A humanoid robot's chest needs a front that closes it and ties its side walls, floor shelf and neck deck together. Taking heights from the shelf's top and depths from the walls' front edges, the walls' outer faces are 136 mm apart with M3 holes 8.5 mm back at heights 12, 26.5, 41, 55.5 and 70; the shelf has M3 holes 10 mm back, 18 mm either side of the middle; and the neck deck's lip, 60 mm wide, has its face 2 mm ahead of the edges and M3 threads at height 83, in the middle and 20 mm to each side. The robot falls on this face, and when it is snatched up by its handle up to half of a 200 N pull reaches the shelf through this piece; we make four a year.

One folded sheet can reach all three neighbours. I use 2 mm 5052-H32, laser-cut and bent at 2 mm inside radius, since this alloy takes that bend without cracking.

The side flanges wrap outside the walls. The piece is 140.2 mm wide, which leaves 0.1 mm of play on each side, and its flanges are 17 mm deep, so there is 4.5 mm of metal behind the screw line.

A foot 56 mm wide turns back onto the shelf. It is the loaded part: 100 N at 12 mm from the web gives 1,200 / (56 × 2² / 6) = 32 MPa, far below yield. The web and flanges end 4 mm above the shelf, and only the foot goes down to it.

At the top a 60 mm crest rises to 88 mm and overlaps the neck deck's lip, with three M3 holes. The rest of the top edge stays at 78 mm.

The model, in FreeCAD:

```python
"""Front plate. Its outer face lies on z = 0, and y is the height in the torso.
The shelf's top is at y = 102, and the walls' front edges are at z = 4."""

import FreeCAD as App
import Part
from FreeCAD import Vector

PLATE = 3  # flat plates, 6061
SHEET = 2  # bent and light plates
BEND_R = 2
CLEARANCE = {2: 2.4, 2.5: 2.9, 3: 3.4, 4: 4.5}  # ISO 273, medium
SHEET_PLAY = 0.2  # of a bent cover over or between the side plates
MEDIUM_FLANGE = 17.5
HORN_RISE = 6
YAW_SHIM = 1
FLOOR_Z = 52  # underside of the pelvis floor
FLOOR_TOP = FLOOR_Z + PLATE
SEAT_T, CAP_T = YAW_SHIM + HORN_RISE - PLATE, 5  # under and over a yaw servo
YAW_Z = FLOOR_TOP + SEAT_T + MEDIUM_FLANGE
SHELF_Z = YAW_Z + MEDIUM_FLANGE + CAP_T
SHELF_TOP = SHELF_Z + PLATE
BAY_NOSE_W = 56
BAY_FRONT_SCREWS = [(-74, -18), (-74, 18)]
SIDE_Y = 65  # inner face of the side plates
SIDE_OUT = SIDE_Y + PLATE
COVER_Y = SIDE_OUT + SHEET_PLAY / 2 + SHEET
CHEST_X = -88
CHEST_TOP = 180
FRONT_POST_X = -75.5
CHEST_SCREWS = [114 + 14.5 * k for k in range(5)]
CHEST_FLANGE, CHEST_TAB, CHEST_CREST = 17, 20, 190
DECK_W = 60
CREST_SCREWS, CREST_Z = (-20, 0, 20), 185


def rounded(shape, r, middles):
    """The shape with the edges that have these midpoints rounded."""
    edges = [e for e in shape.Edges if any(e.CenterOfMass.distanceToPoint(m) < 1e-4 for m in middles)]
    return shape.makeFillet(r, edges)


def channel(width, legs, y0, y1, t=SHEET, r=BEND_R):
    """A bent U from y0 to y1: its web lies on z = 0, and the sizes are outside."""
    w, length, middle = width / 2, y1 - y0, (y0 + y1) / 2
    body = Part.makeBox(width, length, legs, Vector(-w, y0, 0))
    body = body.cut(Part.makeBox(width - 2 * t, length, legs, Vector(t - w, y0, t)))
    body = rounded(body, r + t, [Vector(-w, middle, 0), Vector(w, middle, 0)])
    return rounded(body, r, [Vector(t - w, middle, t), Vector(w - t, middle, t)])


def angle(along_y, along_z, width, y0, t=SHEET, r=BEND_R):
    """A bent L, centred on x = 0, with its outer corner at y0 on z = 0."""
    body = Part.makeBox(width, along_y, along_z, Vector(-width / 2, y0, 0))
    body = body.cut(Part.makeBox(width, along_y, along_z, Vector(-width / 2, y0 + t, t)))
    body = rounded(body, r + t, [Vector(0, y0, 0)])
    return rounded(body, r, [Vector(0, y0 + t, t)])


def holes(points, direction, depth, thread):
    return [Part.makeCylinder(CLEARANCE[thread] / 2, depth, p, direction) for p in points]


low, half = SHELF_TOP + SHEET + BEND_R, COVER_Y

cover = channel(2 * half, CHEST_FLANGE, low, CHEST_TOP)

crest = Part.makeBox(DECK_W, CHEST_CREST - CHEST_TOP, SHEET, Vector(-DECK_W / 2, CHEST_TOP, 0))
crest = rounded(crest, 3, [Vector(x, CHEST_CREST, SHEET / 2) for x in (-DECK_W / 2, DECK_W / 2)])

foot = angle(low - SHELF_TOP + 1, CHEST_TAB, BAY_NOSE_W, SHELF_TOP)  # foot on the shelf

plate = cover.multiFuse([crest, foot]).removeSplitter()

screws = holes([Vector(-half - 1, z, FRONT_POST_X - CHEST_X) for z in CHEST_SCREWS], Vector(1, 0, 0), 2 * half + 2, 3)
screws += holes([Vector(y, CREST_Z, -1) for y in CREST_SCREWS], Vector(0, 0, 1), SHEET + 2, 3)
screws += holes([Vector(y, SHELF_TOP - 1, x - CHEST_X) for x, y in BAY_FRONT_SCREWS], Vector(0, 1, 0), SHEET + 2, 3)

result = plate.cut(screws)
Part.show(result)
```
